Each lifting column of a therapy machine has an electric actuator standing in it. This part holds the actuator's lower eye to the base.

- The eye is a 20 mm round end with an 8 mm cross hole. It reaches 11 mm below the pin axis.
- The pin axis lies across the column, 15 mm above the plate the part stands on.
- The actuator's gearbox starts 18 mm above the pin axis and reaches 59 mm ahead of it and 21 mm behind.
- Below the 4.76 mm base plate, M6 slot nuts sit in a single slot running fore and aft under the eye's centre.
- The column is 45 mm wide inside.
- Load: 1,500 N straight down; the actuator only pushes.
- Indoor use, 60 a year.

A block with a vertical hole for the eye and a cross hole for the pin does the whole job. I saw it from 40 x 30 mm 6061 flat bar, 70 mm long, drill and ream it in a jig, and anodise it. The 40 mm width leaves 2.5 mm to each column wall, and the 30 mm height puts the pin axis at mid-height, 3 mm clear of the gearbox.

The eye drops into a 20.5 mm hole. An 8 mm dowel, pressed into a hole reamed 0.02 mm under size, passes through both walls. Each wall is 9.75 mm thick, so 1,500 N gives 1,500 / (2 × 8 × 9.75) = 10 MPa of bearing pressure.

Two M6 screws, 25 mm either side of the pin, go down into the slot nuts. Their heads are countersunk because the gearbox passes just above them.

CAD program (CadQuery, mm):

```python
"""Actuator anchor."""

import cadquery as cq

TIGHT = 0.02  # the dowel's hole is this much under size
CLEAR = {2: 2.4, 3: 3.4, 4: 4.5, 5: 5.5, 6: 6.6, 8: 9, 12: 13}
YOKE_W = 40
YOKE_H = 30
ANCHOR_L, ANCHOR_SCREW = 70, 25


def bolt_holes(body, size, points):
    """ISO 273 clearance holes, countersunk for ISO 10642 heads."""
    return (
        body.faces(">Z")
        .workplane(origin=(0, 0, 0))
        .pushPoints(points)
        .cskHole(CLEAR[size], 2.24 * size, 90)
    )


def pin_block(length):
    """A bar along y that takes an actuator's eye and its pin."""
    return (
        cq.Workplane("XY")
        .box(YOKE_W, length, YOKE_H)
        .faces(">Z")
        .workplane(origin=(0, 0, 0))
        .hole(20.5)
        .faces(">X")
        .workplane(origin=(0, 0, 0))
        .cskHole(8 - TIGHT, 9, 90)
    )


anchor = pin_block(ANCHOR_L)
anchor = bolt_holes(anchor, 6, [(0, k * ANCHOR_SCREW) for k in (-1, 1)])

result = anchor
```
